Two of these earth a 12 V magneto: one joins the lighting winding to the stator core under a mounting bolt, the other joins the harness to the vehicle's frame.

- Bolt: M6, with a flange head or washer of about 12 mm.
- On the core, the bolt's bare steel seat is 15 mm across, and the part's wire end lies flat on a bare steel ring 11 mm wide, where it is also soldered down.
- Conductors: a solid 1.0 mm copper wire on the core, a stranded 0.75 mm² lead on the frame.
- Current: 8 A continuous.
- Vibration 10 g, oil mist at 130 °C on the core.
- Yearly need: 40,000.

The same piece has to take a solid wire and a strand of nearly equal section, 0.79 and 0.75 mm², so one crimp size serves both. It is stamped from 0.8 mm C260 brass, which folds tightly without cracking and solders well.

The eye is 11 mm across with a 6.4 mm hole. It lies wholly under the bolt head and inside the 15 mm seat, with 2.3 mm of metal round the hole. It tapers into a 3.6 mm neck: 8 A through 2.9 mm² is 2.8 A/mm². Corners there have a 2 mm radius, since vibration works the neck.

The barrel is 5 mm long and drawn closed, 3.3 x 2.0 mm outside. It leaves about 0.65 mm² inside, which squeezes the strand by a seventh and the solid wire by a sixth. Eye, neck and barrel share one flat underside, so the part lies on the core for soldering.

The model, in FreeCAD:

```python
"""Ring terminal."""

import math

import FreeCAD as App
import Part
from FreeCAD import Vector

BOLT_D = 6.4
EYE_CRIMP, THROAT_L = (1.3, 0.2, 0.6), 2  # floor, bend radius, straight
EYE_D, EYE_T, EYE_TAPER, EYE_NECK_X, EYE_NECK_W = 11, 0.8, 32, 7.5, 3.6  # ring terminal for an M6 bolt
EYE_BARREL = (EYE_T, *EYE_CRIMP, 8.8, 13.8)


def polar(r, angle):
    return r * math.cos(math.radians(angle)), r * math.sin(math.radians(angle))


def folded(t, floor, radius, straight, start, end):
    """A length of strip, folded alike on both sides of its floor."""
    length, outer = end - start, radius + t
    half = floor / 2

    def slot(r):
        low, high = outer - r, outer + r
        wire = Part.Wire([
            Part.LineSegment(Vector(start, -half, low), Vector(start, half, low)).toShape(),
            Part.Arc(
                Vector(start, half, low), Vector(start, half + r, outer), Vector(start, half, high)
            ).toShape(),
            Part.LineSegment(Vector(start, half, high), Vector(start, -half, high)).toShape(),
            Part.Arc(
                Vector(start, -half, high), Vector(start, -half - r, outer), Vector(start, -half, low)
            ).toShape(),
        ])
        return Part.Face(wire).extrude(Vector(length, 0, 0))

    strip = slot(outer).cut(slot(radius))
    # gap between the folded edges
    gap_w = floor - 2 * straight
    gap = Part.makeBox(length, gap_w, outer, Vector(start, -gap_w / 2, outer))
    return strip.cut(gap)


def ring_eye():
    (x, y), half = polar(EYE_D / 2, 90 - EYE_TAPER), EYE_NECK_W / 2
    start = EYE_BARREL[-2]
    arc = Part.Arc(Vector(x, y, 0), Vector(-EYE_D / 2, 0, 0), Vector(x, -y, 0)).toShape()
    neck = Part.makePolygon([
        Vector(x, -y, 0),
        Vector(EYE_NECK_X, -half, 0),
        Vector(start, -half, 0),
        Vector(start, half, 0),
        Vector(EYE_NECK_X, half, 0),
        Vector(x, y, 0),
    ])
    eye = Part.Face(Part.Wire([arc] + neck.Edges)).extrude(Vector(0, 0, EYE_T))
    corners = [e for e in eye.Edges if all(abs(v.X - EYE_NECK_X) < 0.01 for v in e.Vertexes)]
    eye = eye.makeFillet(2, corners)
    return eye.cut(Part.makeCylinder(BOLT_D / 2, EYE_T + 2, Vector(0, 0, -1)))


def make_ring_terminal():
    floor, start = EYE_CRIMP[0], EYE_BARREL[-2]
    outline = Part.makePolygon([
        Vector(start, -EYE_NECK_W / 2, 0),
        Vector(start + THROAT_L, -floor / 2, 0),
        Vector(start + THROAT_L, floor / 2, 0),
        Vector(start, EYE_NECK_W / 2, 0),
        Vector(start, -EYE_NECK_W / 2, 0),
    ])
    throat = Part.Face(outline).extrude(Vector(0, 0, EYE_T))
    return throat.fuse(ring_eye()).removeSplitter().fuse(folded(*EYE_BARREL)).removeSplitter()


result = make_ring_terminal()
Part.show(result)
```
